This part insulates the high-voltage row of an ionizer bar and carries compressed air to it. Heights are from the bar's back, widths from the centreline.

It slides endways into an earthed aluminium channel: floor at 8.5, 17.0 mm wide, with hooks narrowing it to 15.2 mm between 24 and 25.5. Caps reach 1 mm over both ends; their opening is 20.4 mm wide and ends at height 33.2.

Inside lies a circuit board, 13.2 x 1.6 mm, its back at 12.5. Ten needles stand on it at 25 mm pitch, centred lengthwise, with points at 31.6 and 7.5 mm collars up to 26.1. Resin is poured round them from the front.

End fittings 265 mm apart plug in with round-ended pegs, 4.3 x 2.6 mm, at height 29.35 and 7.1 mm either side. One of them brings air at 0.5 MPa, which must leave on both sides of every needle, at most 250 normal litres a minute in all. Work sliding past must not touch the points. Yearly need: 3,000.

Everything but the air outlets runs the full length, so the liner is extruded in flame-retardant ABS, cut to 265 mm and drilled. Rigid PVC extrudes as easily but can shatter under compressed air.

The two galleries are 4.5 x 2.8 mm, which leaves 0.1 mm round the pegs for cement. Their walls are 1.4 mm; at 0.5 MPa the bending stress stays below 0.5 x 4.5² / (2 x 1.4²) = 2.6 MPa.

Twenty 0.5 mm jets, one beside each needle in each lip, pass about 210 normal litres a minute. Each gallery has 5.6 times the area of its ten jets, so pressure stays even. The lips keep a 2 mm flat where the drill starts.

The lips end at height 33, which puts the points 1.4 mm below them. The 8.6 mm throat passes the collars. Ledges 1 mm wide carry the board and leave 2.5 mm for resin beneath it. Grooves in the sides run on the housing's hooks.

The part in build123d (millimetres):

```python
"""Liner."""

from build123d import *

WIDTH = 20
DEPTH = 33
EDGE_R = 0.4
HOUSING_DEPTH = 25.5
WALL = 1.5
FLOOR_Y, HOOK = 8.5, 0.9
LINER_LENGTH, PLAY, HOOK_PLAY = 265, 0.2, 0.4
LIP_WIDTH, LIP_R = 19.8, 1.8
THROAT, LEDGE_Y, LEDGE, SHOULDER_Y = 8.6, 12.5, 1, 21.5
GALLERY_LONG, GALLERY_WIDE, JET_D = 4.5, 2.8, 0.5
NEEDLES, PITCH = 10, 25
INSIDE_Z = WIDTH / 2 - WALL
CHANNEL_Z = INSIDE_Z - PLAY - WALL
LIP_Y = HOUSING_DEPTH + PLAY
GALLERIES = [((LIP_Y + DEPTH) / 2, side * (LIP_WIDTH + THROAT) / 4) for side in (1, -1)]
NEEDLE_XS = [(i - (NEEDLES - 1) / 2) * PITCH for i in range(NEEDLES)]
CHANNEL_HALF = [
    (LIP_Y + 1, THROAT / 2, 1), (SHOULDER_Y, CHANNEL_Z, 1), (LEDGE_Y, CHANNEL_Z, 0),
    (LEDGE_Y, CHANNEL_Z - LEDGE, 0), (FLOOR_Y + WALL, CHANNEL_Z - LEDGE, 0.8)]
LINER_HALF = [
    (FLOOR_Y, INSIDE_Z - PLAY, 2), (HOUSING_DEPTH - WALL - HOOK_PLAY, INSIDE_Z - PLAY, EDGE_R),
    (HOUSING_DEPTH - WALL - HOOK_PLAY, INSIDE_Z - HOOK - PLAY, EDGE_R), (LIP_Y, INSIDE_Z - HOOK - PLAY, EDGE_R),
    (LIP_Y, LIP_WIDTH / 2, EDGE_R), (DEPTH, LIP_WIDTH / 2, LIP_R)]


def section(half):
    """A symmetric outline with rounded corners, from its half."""
    corners = half + [(y, -z, r) for y, z, r in reversed(half)]
    with BuildSketch() as outline:
        with BuildLine():
            Polyline([(y, z) for y, z, r in corners], close=True)
        make_face()
        for y, z, r in corners:
            if r:
                fillet(outline.vertices().sort_by_distance((y, z, 0))[0], r)
    return outline.sketch


def liner_section():
    with BuildSketch() as profile:
        add(section(LINER_HALF + [(DEPTH, THROAT / 2, LIP_R)] + CHANNEL_HALF))
        with Locations(GALLERIES):
            SlotOverall(GALLERY_LONG, GALLERY_WIDE, mode=Mode.SUBTRACT)
    return profile.sketch


with BuildPart() as liner:
    with BuildSketch(Plane.YZ):
        add(liner_section())
    extrude(amount=LINER_LENGTH / 2, both=True)
    for y, z in GALLERIES:  # a jet on each side of every needle
        with Locations([Location((x, DEPTH, z), (-90, 0, 0)) for x in NEEDLE_XS]):
            Hole(JET_D / 2, DEPTH - y)

result = liner.part
```
